We need a pin that joins two beams lying face to face and keeps them from swinging freely. Take the plane midway between the beams as datum. Each beam starts 0.1 mm from it and is 7.8 mm thick. The hole is 4.9 mm, with a recess 6.2 mm wide and 0.8 mm deep in both faces. Other pieces may move past from 8.1 mm either side of the datum.

A child pushes it in with a thumb and pulls it out again by hand, many times, so aim for 10 to 15 N each way. Two of these hold the motor, with about 7 N sideways on each at stall. It is used indoors and dry. Each robot takes 18, so 540,000 a year.

The pin has to spring, grip and survive repeated use, so it is moulded in acetal. Both ends are alike and 7.9 mm long, flush with the beams.

A collar 5.9 mm across and 1.5 mm thick lies in the two facing recesses and centres the pin. Each shank is 4.7 mm with a 3.0 mm bore. A slot 1.1 mm wide splits it into two prongs, starting 1.6 mm from the datum. Their lips measure 5.15 mm across, so each prong gives about 0.13 mm in the 4.9 mm hole and then opens into the far recess. The lips are ramped at 30° going in and 35° coming out. That should give about 10 N and 13 N, still to be tested.

Four ribs rise to 4.96 mm, 0.06 mm over the hole, and stop the joint swinging. The mould splits along the axis, with a core pin from each end. A flat on the collar keeps the gate mark off the recess wall.

The part in build123d (millimetres):

```python
"""Friction pin."""

import math
from build123d import *

PITCH = 8.0
HOLE_D, HOLE_LEAD = 4.9, 0.2
RECESS_D = 6.2
PIN_D, PIN_BORE, PIN_HALF = 4.7, 3.0, 7.9
COLLAR_D, COLLAR_H = 5.9, 0.75
GATE_STUB = 0.5  # room for what a gate leaves on a face that runs or fits
COLLAR_FLAT_X = RECESS_D / 2 - GATE_STUB  # a flat on a pin's collar keeps its gate off the recess
LIP_D, LIP_AT, LIP_ENTRY, LIP_RELEASE = 5.15, 7.0, 30, 35
PIN_SLOT = 1.1
PIN_SLOT_AT = 1.6
GRIP_RIB_D, GRIP_RIB_W = 4.96, 0.8


def cross_sketch(across, arm):
    with BuildSketch() as cross:
        Rectangle(2 * across, arm)
        Rectangle(arm, 2 * across)
        Circle(across / 2, mode=Mode.INTERSECT)
    return cross.sketch


def pin_end(ribbed):
    """Collar, hollow shank and two springy prongs, from z = 0 up. Each lip is the shank's own round set outward, ramped both ways:
    it passes a hole when its prong gives 0.13 (1 % strain), with about 10 N going in and 13 N coming out."""
    entry, release = (math.tan(math.radians(angle)) for angle in (LIP_ENTRY, LIP_RELEASE))
    crest = (PIN_HALF - LIP_AT) * entry / (entry + release)
    with BuildPart() as lips:
        with BuildSketch(Plane.XZ):
            Polygon((PIN_BORE / 2, LIP_AT), (PIN_D / 2, LIP_AT), (PIN_D / 2 + crest * release, LIP_AT + crest), (PIN_D / 2, PIN_HALF), (PIN_BORE / 2, PIN_HALF), align=None)
        revolve(axis=Axis.Z)
        with BuildSketch():
            with GridLocations(LIP_D - PIN_D, 0, 2, 1):
                Circle(PIN_D / 2)
        extrude(amount=PITCH, mode=Mode.INTERSECT)
    with BuildPart() as pin:
        if ribbed:  # four ribs rise from the hole's size at the collar and take up the play
            with BuildSketch(Plane.XZ):
                Polygon((PIN_BORE / 2, COLLAR_H), (HOLE_D / 2, COLLAR_H), (GRIP_RIB_D / 2, LIP_AT - 2 * HOLE_LEAD), (PIN_D / 2 - 0.05, LIP_AT), (PIN_BORE / 2, LIP_AT), align=None)
            revolve(axis=Axis.Z)
            extrude(Rot(Z=45) * cross_sketch(COLLAR_D, GRIP_RIB_W), PIN_HALF, mode=Mode.INTERSECT)
        with BuildSketch(Plane.XZ):
            Polygon((PIN_BORE / 2, 0), (COLLAR_D / 2, 0), (COLLAR_D / 2, COLLAR_H), (PIN_D / 2, COLLAR_H), (PIN_D / 2, LIP_AT), (PIN_BORE / 2, LIP_AT), align=None)
        revolve(axis=Axis.Z)
        add(lips.part)
        with BuildSketch(Plane.XZ):
            with Locations((0, PIN_HALF)):
                SlotOverall(2 * (PIN_HALF - PIN_SLOT_AT), PIN_SLOT, rotation=90)
        extrude(amount=LIP_D, both=True, mode=Mode.SUBTRACT)
    return pin.part


with BuildPart() as pin:
    add(pin_end(ribbed=True))
    mirror(about=Plane.XY)
    split(bisect_by=Plane.YZ.offset(COLLAR_FLAT_X), keep=Keep.BOTTOM)

result = pin.part
```
